- Purpose: the rolling surface on which a greenhouse cart runs along steel heating pipes of 45 to 51 mm.
- Datum: the outer face of the wheel spindle's flange, 64 mm across, with four M8 on a 46 mm circle and a 24.94 mm spigot.
- Inboard of that face: a bearing housing 64 mm across starts at 16 mm and widens to 90 mm at 76 mm. The outer bearing's centre is at 23.5 mm.
- Outboard: a guide flange is clamped against the part by the same screws. Its cone starts at 140 mm diameter, and the tread must meet it flush.
- The pipe's crown wanders between 3 and 24 mm inboard of the datum.
- Load: 1 kN on the pipe and 34 N m of drive torque.
- Wet pipes, grit. 80 needed a year.

The pipe runs inboard of the face that the part bolts to. So the drum is a cup: a 15 mm web sits outboard on the spindle flange, and a 10 mm thick rim reaches back 41 mm over the bearing housing. The load then lands close to the outer bearing and hardly bends the spindle.

The tread is 140 mm across and 56 mm long. Its flat part ends 38 mm inboard, 14 mm beyond the pipe's furthest place. The 120 mm inside clears the housing by 28 mm a side. A 3 mm chamfer inside strengthens the corner between rim and web.

It is turned from 6061-T6 from both ends, with four 9 mm holes drilled through the web, then anodised black against the damp. A round pipe touches a round tread almost at a point: 1 kN presses there with about 750 MPa, and 6061-T6 starts to yield at about 440. So the first runs roll a track into the tread and crack its anodising, and grit will wear it deeper. How fast is to be tested; the drum comes off with the wheel's four screws.

The part in build123d (millimetres):

```python
"""Rail drum. z = 0 is its open inboard end, and z points outboard; the spindle's flange bears on the web at z = 41."""

import math
from build123d import *

DRUM_D, DRUM_L, DRUM_WEB, DRUM_BORE = 140, 56, 15, 120  # outside diameter, length, web's thickness and inside diameter
SPINDLE_D = 25
WHEEL_CIRCLE = 46
CLEAR = {2.5: 2.9, 3: 3.4, 4: 4.5, 5: 5.5, 6: 6.6, 8: 9, 12: 12.5}


def polar(radius, angle, z=0):
    return Vector(radius * math.cos(math.radians(angle)), radius * math.sin(math.radians(angle)), z)


def circle_of(diameter, count, start=0):
    return [tuple(polar(diameter / 2, start + 360 * k / count))[:2] for k in range(count)]


def broken(profile):
    """The corners (radius, z) of a turned outline; a third number chamfers that corner."""
    corners = []
    for before, here, after in zip([profile[-1], *profile], profile, [*profile[1:], profile[0]]):
        if len(here) == 2:
            corners.append(here)
            continue
        for other in (before, after):
            part = here[2] / math.dist(here[:2], other[:2])
            corners.append(tuple(a + (b - a) * part for a, b in zip(here[:2], other)))
    return corners


def half_section(profile):
    with BuildSketch(Plane.XZ) as half:
        with BuildLine():
            Polyline(*broken(profile), close=True)
        make_face()
    return half.sketch


WHEEL_BOLTS = circle_of(WHEEL_CIRCLE, 4, 45)


def drum_profile():
    bore, web = SPINDLE_D / 2, DRUM_L - DRUM_WEB
    return [(DRUM_BORE / 2, 0, 1), (DRUM_D / 2, 0, 3), (DRUM_D / 2, DRUM_L, 0.5), (bore, DRUM_L, 0.5), (bore, web, 1), (DRUM_BORE / 2, web, 3)]


with BuildPart() as drum:
    revolve(half_section(drum_profile()), Axis.Z)
    with Locations(*WHEEL_BOLTS):
        Hole(CLEAR[8] / 2)

result = drum.part
```
